A small gearmotor turns an oil valve through 90 degrees, at 1000 degrees a second and with 0.07 N m at most; something has to join the two shafts although they never line up exactly. Both end in a chamber 7.25 mm across. Counted from its floor, the valve's tongue stands from 0.4 to 2.9, 4 mm wide and 1.97 thick. The motor's tongue hangs crosswise to it, from 7.3 down to 4.6, and is 3.1 wide and 1.97 thick; the motor's nose closes the chamber at 7.5. Both tongues are round shaft ends with two flats, which are 3.5 mm wide on the valve's and 2.4 on the motor's. The processor counts the motor's turns to know where the valve is, so slack matters. There are two in each leg, 1000 a year.

The two tongues stand crosswise, so a plain slug with a slot across each end does the job. Each tongue can slide along its slot, and together they take up a small offset between the shafts without bending them.

It is turned from brass bar, 6.5 mm across and 6.5 long, slotted with a cutter and tumbled. Brass cuts cleanly and runs dry against steel. The chamber leaves almost 0.4 mm all round for the slug to shift.

The slots are 2.0 mm wide, 0.03 more than the tongues, which gives about 1.2 degrees of play each way over both: 0.5 at the valve's flats and 0.7 at the motor's. They are 2.6 mm deep, so the tongues don't touch the bottom and no thrust reaches the motor. Between the slots 1.3 mm of metal is left. 0.07 N m is only some tens of newtons at the tongues, so that is ample.

The model, in CadQuery:

```python
"""Valve coupler. Z is the valve's axis and points to the motor; the chamber's floor is at z = 69.5."""

import cadquery as cq

CORE_D = 6
TONGUE = 2
COUPLER_FOOT = 70
COUPLER_TOP = 76.5
COUPLER_R, COUPLER_SLOT = 3.25, 2.6

coupler = cq.Workplane("XY", origin=(0, 0, COUPLER_FOOT)).circle(COUPLER_R).extrude(COUPLER_TOP - COUPLER_FOOT)
foot_slot = cq.Workplane("XY", origin=(0, 0, COUPLER_FOOT)).rect(2 * CORE_D, TONGUE).extrude(COUPLER_SLOT)
top_slot = cq.Workplane("XY", origin=(0, 0, COUPLER_TOP)).rect(TONGUE, 2 * CORE_D).extrude(-COUPLER_SLOT)

result = coupler.cut(foot_slot).cut(top_slot)
```
